A piston pushes this part down 82.5 mm, and it drives two rollers between the cams of two clamp arms. Datum: its middle, on the piston's axis.

- Rod above: 30 mm shoulder at z = 19, M16 x 1.5 stud 21 mm long, 3.9 kN.
- Rollers: 47 mm across, 25 mm wide, on 20 mm pins at x = ±45. Cams press on them from outside with 12 kN each, or 24 kN on one alone if only one jaw meets resistance.
- Guide rails with faces at y = ±50. Bronze shoes, 38 mm high, run in their grooves, each on two 8 mm dowels at z = ±10.
- A flat stop meets it at z = −19.
- On opening, the arms follow by their own weight. If one sticks, or the clamp lies on its side, this part's top face lifts it beside the roller by a forked horn, 50 mm wide with a 26 mm gap.
- 300 a year.

Two rollers and two guides make it a cross, milled from 42CrMo4 and blackened. Top and bottom faces are 38 mm apart, as rod and stop require.

Each end is a fork with a 25.2 mm slot between cheeks 12.4 mm thick. With 24 kN on one roller, the pin presses on its bores with 24,000 / (2 × 12.4 × 20) = 48 MPa. The ends are rounded to 19 mm about the pins, so the roller stands 4.5 mm proud of them and only it can touch the cam.

The slots start 16 mm from the axis. The rod's shoulder, 15 mm in radius, thus rests fully on solid steel.

Overall width across the cheeks is 50 mm, which puts them right under the horns' prongs. The necks end at y = ±49.5, half a millimetre short of the rails, and leave the sliding to the shoes. An M6 thread from above takes a set screw for each pin.

The part in CadQuery (millimetres):

```python
"""Yoke."""

import cadquery as cq

lead = 0.5  # chamfer on mouths


def pair(x, y):
    return [(-x, y), (x, y)]


roller_x = 45
roller_d = 47
peg_seat = 7.98
peg_hole = 14
shoe_h = 38
shoe_y = 49.5
shoe_pegs = [(0, -10), (0, 10)]
stud_d = 16
yoke_half, yoke_neck, yoke_r, fork_x, fork_play = shoe_h / 2, 30, 7, 16, 0.2
pin_d = 20
roller_w = 25
arm_t = 50


def hole(body, spots, d, depth=None, on=cq.Plane.XY(), mouth=lead):
    """Holes with a chamfered mouth, sunk from a plane."""
    return body.copyWorkplane(cq.Workplane(on)).pushPoints(spots).cskHole(d, d + 2 * mouth, 90, depth)


def yoke_cross():
    """A cross: a fork for a roller at each end, and a neck toward each rail."""
    forks = (
        cq.Workplane()
        .pushPoints(pair(fork_x + roller_d, 0))
        .box(2 * roller_d, roller_w + fork_play, shoe_h)
        .edges("|Z")
        .fillet(yoke_r)
    )
    return (
        cq.Workplane()
        .box(2 * (roller_x + yoke_half), arm_t, shoe_h)
        .union(cq.Workplane().box(yoke_neck, 2 * shoe_y, shoe_h))
        .edges("|Z")
        .edges(cq.selectors.BoxSelector((-yoke_neck, -arm_t / 2 - 1, -1), (yoke_neck, arm_t / 2 + 1, 1)))
        .fillet(yoke_r)
        .cut(forks)
    )


pin_screws = pair(roller_x, -(arm_t + roller_w) / 4)
top = cq.Plane(origin=(0, 0, yoke_half))

yoke = yoke_cross().intersect(
    cq.Workplane("XZ").slot2D(2 * (roller_x + yoke_half), 2 * yoke_half).extrude(shoe_y, both=True)
)
yoke = hole(yoke, [(0, 0)], stud_d, on=top)
for s in (-1, 1):
    arm_side = cq.Plane(origin=(0, s * arm_t / 2, 0), xDir=(-s, 0, 0), normal=(0, s, 0))
    shoe_side = cq.Plane(origin=(0, s * shoe_y, 0), xDir=(-s, 0, 0), normal=(0, s, 0))
    yoke = hole(yoke, pair(roller_x, 0), pin_d, arm_t / 2, arm_side)
    yoke = hole(yoke, shoe_pegs, peg_seat, peg_hole, shoe_side)
yoke = yoke.copyWorkplane(cq.Workplane(top)).pushPoints(pin_screws).hole(6, yoke_half)

result = yoke
```
